- Carries the driven toothed-belt pulley of a linear axis and takes its torque from a coupling.
- Datum: the pulley's middle.
- Pulley: aluminium, bore 15 mm, hub 28 mm wide, keyway for a 5 × 5 × 20 key.
- Two sealed ball bearings, 12 × 28 × 8 mm, have their inner faces 15 mm either side of the datum. Their outer rings slide in the housings, so the inner rings must sit tight.
- Coupling: steel hub, bore 11 mm, 14 mm long, keyway for a 4 × 4 × 12 key. It takes the shaft from 32 to 46 mm from the datum, on the drive side.
- Peak torque 13.6 N m, reversing. The belt pulls sideways with 600 N.
- 375 turns a minute, many starts a day, indoors.
- 40 a year.

Reversing torque through a small hub decides this shaft, so I take C45 bright bar, turned, with ground journals and milled keyways, and blackened.

It is 69 mm long and steps down from the middle, so everything goes on from the ends. The pulley's seat is 14.98 mm over 30 mm. Its shoulders locate both bearings on 12.01 mm journals, a light press fit. Beyond one journal an 11 mm stub runs to 46 mm for the coupling.

The keyways are 3 mm deep under the pulley and 2.5 mm in the stub. The stub is the weakest section. Counting only the 8.5 mm circle that clears the keyway, the shear is 16 × 13,600 / (π × 8.5³) = 113 MPa, which C45 bears. Bending is small: 600 N between bearing centres 38 mm apart gives 5.7 N m at the pulley's keyway, or 34 MPa on the 12 mm circle that clears it.

The model, in build123d:

```python
"""Drive shaft."""

from build123d import *

Y = Vector(0, 1, 0)
Z = Vector(0, 0, 1)
CUT = Mode.SUBTRACT
AXIS_SIZE = 60
END_WALL = 15
BEARING_BORE = 12
BEARING_W = 8
PULLEY_SEAT, STUB_D, STUB_END, COUPLING_HUB = 15, 11, 46, 14
PULLEY_KEY, STUB_KEY = (5, 20, 3), (4, 12, 2.5)  # DIN 6885 A: width, length, depth in the shaft


def outline(points, r=0):
    """A sketch through the points; r rounds its corners."""
    with BuildSketch() as shape:
        with BuildLine():
            Polyline(*points, close=True)
        make_face()
        if r:
            fillet(shape.vertices(), r)
    return Sketch([f if f.normal_at().Z > 0 else -f for f in shape.faces()])


def turned(profile, place=Location(), mode=Mode.ADD):
    """A body of revolution about z, from points (radius, z)."""
    revolve(place * (Plane.XZ * outline(profile)), Axis.Z.located(place), mode=mode)


def prism(sketch, plane, length, mode=Mode.ADD):
    extrude(plane * sketch, length, dir=plane.z_dir, mode=mode)


END_HALF = AXIS_SIZE / 2
INSIDE = END_HALF - END_WALL  # half of the pulley's room


def shaft_profile(driven):
    """The journals are m5 for the 6001 bearings; the drive shaft runs on into the coupling."""
    middle, journal, shoulder, end = PULLEY_SEAT / 2 - 0.01, BEARING_BORE / 2 + 0.005, INSIDE, INSIDE + BEARING_W
    rear = [(journal - 0.5, -end), (journal, 0.5 - end), (journal, -shoulder), (middle - 0.3, -shoulder), (middle, 0.3 - shoulder)]
    front = [(r, -z) for r, z in reversed(rear)]
    stub = [(STUB_D / 2, STUB_END - 0.5), (STUB_D / 2 - 0.5, STUB_END)]
    return rear + front + stub * driven


def shaft_keys(driven):
    """Each key with the diameter that it lies in, and its place on the floor of its keyway."""
    keys = [(PULLEY_KEY, PULLEY_SEAT, 0)] + [(STUB_KEY, STUB_D, STUB_END - COUPLING_HUB / 2)] * driven
    return [(key, d, Plane((0, d / 2 - key[2], z), x_dir=Z, z_dir=Y)) for key, d, z in keys]


def key_outline(wide, long):
    with BuildSketch() as shape:
        SlotOverall(long, wide)
    return shape.sketch


driven = True

shape = shaft_profile(driven)
with BuildPart() as shaft:
    turned([(0, shape[0][1]), *shape, (0, shape[-1][1])])
    for (wide, long, deep), _, floor in shaft_keys(driven):
        prism(key_outline(wide, long), floor, deep, CUT)

result = shaft.part
```
